Datum: middle of a router table's front edge, at the level of the bed's top; y is negative toward the front.

- Job: swallow the dust that a rubber lip, 1340 mm wide, sweeps forward off the table, while cut parts of 300 x 400 mm and more slide across on top.
- Table surface: z = 168 when new, 163 when worn. Conveyor in front: z = 150.
- Suction: a 60 mm tube with a 3 mm wall joins from below at x = 520, y = -42.
- Four pegs, 8 mm across and 9 high, are welded on top at y = -4.
- Separate 2 mm sheets close the back, up to y = 0, and both ends.
- Room: 1400 long, 130 deep, 160 high.
- Load: a 40 kg sheet sliding over.
- 150 a year.

Parts must glide over while dust drops in, so the top is a grille. It is one 2 mm DC01 sheet, laser-cut and bent twice into a channel that is open at the back; the back sheet closes it later.

The channel is 1360 long, so it outreaches the lip. At 152 high, its top lies 11 below the worn table and 2 above the conveyor: parts only ever step down. The pegs end at 161, still 2 below the worn table.

Eighteen slots of 90 x 14 stand at 30 degrees, 70 apart. Slanted, they can't catch a part's straight edge. Each spans 80 across the machine, so neighbours overlap by 10 and no line of dust passes between them. The row stops 35 short of the lip's end on each side, which I accept. The slots end 17 from the sheet's rear edge, which leaves solid sheet for the pegs.

The hole in the floor is 54 across, the bore of the suction tube, so no step collects chips.

Away from the hole, though, dust settles and in time fills the channel. Inside, it measures 148 x 86, 5.6 times the tube's bore: air at the 20 m/s that wood dust needs in the tube passes here at under 4. So I ask the designer of the end sheets for an opening in the one at x = -680, 70 wide and 100 high, from z = 26 to 126. Only 10 of sheet is left at each side of it, so two M4 screws above and two below hold its cover. Through it, a hoe on a 1.6 m handle pushes the dust along the 1200 to the tube, and pulls back what lies in the 160 beyond. The channel's floor suits this: it is flat, and bare but for the tube's hole.

CAD program (OpenSCAD, mm):

```openscad
/* Dust trough. Here y = 0 is the middle of its depth, which is y = -45 from the brief's datum; x and z are the brief's. */

$fn = 96;
eps = 0.01;

SHEET = 2;
BEND_R = 2;
PUMP_STUB = [60, 3, 70];
TROUGH_L = 1360;
TROUGH_W = 90;
TROUGH_H = 152;
SLOT_COUNT = 18;
SLOT_PITCH = 70;
SLOT_L = 90;
SLOT_W = 14;
SLOT_ANGLE = 30;
TROUGH_OUTLET_X = 520;
TROUGH_OUTLET_Y = 3;

front = -TROUGH_W / 2;
back = TROUGH_W / 2 - SHEET;

// A rectangle from corner low to corner high, with its two front corners rounded.
module front_rounded(low, high, r) {
    hull() {
        for (v = [low[1] + r, high[1] - r])
            translate([low[0] + r, v])
                circle(r);
        translate([low[0] + r, low[1]])
            square([high[0] - low[0] - r, high[1] - low[1]]);
    }
}

// The section of the bent sheet, open at the back; BEND_R is its inside radius.
module folded() {
    difference() {
        front_rounded([front, 0], [back, TROUGH_H], BEND_R + SHEET);
        front_rounded([front + SHEET, SHEET], [back + 1, TROUGH_H - SHEET], BEND_R);
    }
}

module slot(length, width) {
    hull()
        for (side = [-1, 1])
            translate([side * (length - width) / 2, 0])
                circle(d = width);
}

module slots() {
    for (i = [0 : SLOT_COUNT - 1])
        translate([(i - (SLOT_COUNT - 1) / 2) * SLOT_PITCH, 0])
            rotate(SLOT_ANGLE)
                slot(SLOT_L, SLOT_W);
}

module trough() {
    difference() {
        rotate([90, 0, 90])
            linear_extrude(TROUGH_L, center = true)
                folded();
        translate([0, 0, TROUGH_H - SHEET - eps])
            linear_extrude(SHEET + 2 * eps)
                slots();
        translate([TROUGH_OUTLET_X, TROUGH_OUTLET_Y, -eps])
            cylinder(d = PUMP_STUB[0] - 2 * PUMP_STUB[1], h = SHEET + 2 * eps);
    }
}

trough();
```
